The work table of a bench welding positioner turns at up to 12 rpm and carries 30 kg flat or 15 kg upright, amid spatter. It sits on a 70 mm spindle flange with a 25 mm spigot, 4 mm high, and four M6 threads on a 55 mm circle. Users fix work with M10 bolts, whose clamping washers are 28 mm across and may lie underneath, or screw on chucks with three M8 screws on a 100 or 120 mm circle. A brush collects the welding current from the underside between radius 130 and 156.5 mm, so that band must stay flat and unbroken. The table must be at least 280 mm across. Yearly volume is 400.

The brush band reaches radius 156.5, so the disc is 315 mm across, which leaves just enough room for a 1 mm edge chamfer. S235 conducts, takes spatter and is cut by laser; threads and sunk holes are then machined.

Thickness is 10 mm. Strength asks less: 30 kg at the rim bends a strip as wide as the flange to about 30 MPa. But 10 mm gives the M8 chuck threads enough length and sinks the M6 heads 6.5 mm, below the face, with 3.5 mm left under them.

Three radial slots, 12 mm wide for M10, run from radius 49 to 120. A bolt at the outer end stands at radius 115, so its washer reaches 129 and passes inside the brush. The two sets of chuck holes are turned 40 degrees either way from the slots. Fine rings at radius 50, 90 and 130 help to centre the work by eye.

The model, in build123d:

```python
"""Table."""

import math
from build123d import *

CLEAR = {3: 3.4, 4: 4.5, 5: 5.5, 6: 6.6, 8: 9}
EDGE = 0.5  # lead-in chamfer of turned pieces
BREAK = 0.4  # chamfer on milled edges that a hand meets
TABLE_D = 315
TABLE_T = 10
TABLE_BORE = 25
TABLE_EDGE = 1
SLOTS, SLOT_W, SLOT_IN, SLOT_OUT = 3, 12, 49, 120
CHUCK_CIRCLES = [(100, -40), (120, 40)]  # two sets of three M8 for chucks: diameter, angle from a slot
RINGS, RING_DEEP = (50, 90, 130), 0.3
HUB_PCD, HUB_ANGLE, HUB_SINK_D, HUB_SINK = 55, 30, 12, 6.5
DOWN = (Align.CENTER, Align.CENTER, Align.MAX)


def polar(r, angle):
    return r * math.cos(math.radians(angle)), r * math.sin(math.radians(angle))


def ring_of(circle, count=4, start=45):
    """Places evenly spaced on a pitch circle."""
    return [polar(circle / 2, start + 360 * k / count) for k in range(count)]


def half_section(points):
    """The section of a turned piece from (diameter, z) corners; a third number is a chamfer."""
    with BuildSketch(Plane.XZ, mode=Mode.PRIVATE) as section:
        with BuildLine():
            Polyline(*[(d / 2, z) for d, z in chamfered(points)], close=True)
        make_face()
    return section.sketch


def chamfered(points):
    """The same corners with their chamfers worked out."""
    out = []
    for k, (d, z, *size) in enumerate(points):
        for near in (points[k - 1], points[(k + 1) % len(points)]) if size else ():
            part = size[0] / math.hypot((near[0] - d) / 2, near[1] - z)
            out.append((d + (near[0] - d) * part, z + (near[1] - z) * part))
        out += [] if size else [(d, z)]
    return out


HUB_HOLES = ring_of(HUB_PCD, 4, HUB_ANGLE)
CHUCK_HOLES = [at for circle, angle in CHUCK_CIRCLES for at in ring_of(circle, 3, angle)]

with BuildPart() as table:
    Cylinder(TABLE_D / 2, TABLE_T, align=DOWN)
    chamfer(table.edges().filter_by(GeomType.CIRCLE), TABLE_EDGE)
    with BuildSketch():
        with PolarLocations((SLOT_IN + SLOT_OUT) / 2, SLOTS):
            SlotOverall(SLOT_OUT - SLOT_IN, SLOT_W)
    extrude(amount=-TABLE_T, mode=Mode.SUBTRACT)
    chamfer([edge for face in table.faces().filter_by(Plane.XY) for wire in face.inner_wires() for edge in wire.edges()], BREAK)
    CounterSinkHole(TABLE_BORE / 2, TABLE_BORE / 2 + EDGE, counter_sink_angle=90)
    with Locations(HUB_HOLES):
        Hole(CLEAR[6] / 2)
        CounterSinkHole(HUB_SINK_D / 2, HUB_SINK_D / 2 + BREAK, HUB_SINK, 90)
    with Locations(CHUCK_HOLES):
        CounterSinkHole(8 / 2, 8 / 2 + BREAK, counter_sink_angle=90)
    for r in RINGS:
        revolve(half_section([(2 * (r - RING_DEEP), 0), (2 * r, -RING_DEEP), (2 * (r + RING_DEEP), 0)]), Axis.Z, mode=Mode.SUBTRACT)

result = table.part
```
